Four of these hold a drone's canopy down on its foam seal, so that makes 400 a year.

Datum: the top edge of the lower shell's wall, with "out" square to the wall and "up" along it. The wall is flat for 49 mm below the edge and over a width of about 62 mm. It has two M4 threads behind it, 14 and 34 mm down. Wall and thread plate together are 6 mm thick.

The canopy starts 2 mm above the edge once clamped. Its shoulder then curves inward, passing about 2 mm in at 7 up, 6 in at 12.5 up, and 11 in at 17 up.

Fitting the clamp must press the canopy down by 1 mm against the foam. Formed parts vary by about a millimetre, so the clamp has to suit each one. It sees rain, sun and rotor wash, and comes off with a hex key for service. Nothing should stand out more than 15 mm.

Hooking over the shoulder needs no hole in the canopy. The lip slopes from 1 mm out at 7.8 mm up to 12 mm in at 17.5 mm up, so it lies along the curve and presses over an area.

Height has to be adjustable, so the screw holes are slots with 3 mm of travel. The fitter pushes the clamp down until the foam is squeezed, then tightens. Each slot has a 9 mm wide recess, which seats the screw head 6 mm from the wall and keeps it below the 11 mm face. A 12 mm screw then just fills clamp, wall and thread plate.

The body is 22 mm wide and reaches 48 mm down, within the flat wall. It stands out 12 mm at most, with a shallow pocket in the front of the head.

Four hundred a year don't pay for a mould, and the hook with its recesses prints in PA12 without supports.

The model, in CadQuery:

```python
"""Canopy clamp. Hooks over the canopy's shoulder and holds it on the gasket; its slots set the squeeze."""

import cadquery as cq

CLEAR = {3: 3.4, 4: 4.5, 5: 5.5, 6: 6.6}
CLAMP_W = 22
CLAMP_SEAT = 6
CLAMP_SCREWS = (-14, -34)


side = [(0, -48), (7, -48), (11, -40), (11, -6), (9, -2), (12, 4), (12, 21), (-12, 21), (-12, 17.5), (1, 7.8), (0, -2)]
part = (
    cq.Workplane("XZ")
    .polyline(side)
    .close()
    .extrude(CLAMP_W / 2, both=True)
    .edges("|Y")
    .fillet(1)
)
part = part.cut(cq.Workplane("XY").box(5, CLAMP_W - 8, 18).translate((10.5, 0, 7)))
for x, width in ((0, CLEAR[4]), (CLAMP_SEAT, 9)):
    slots = (
        cq.Workplane("YZ", origin=(x, 0, 0))
        .pushPoints([(0, z) for z in CLAMP_SCREWS])
        .slot2D(3 + width, width, 90)
        .extrude(10)
    )
    part = part.cut(slots)

result = part
```
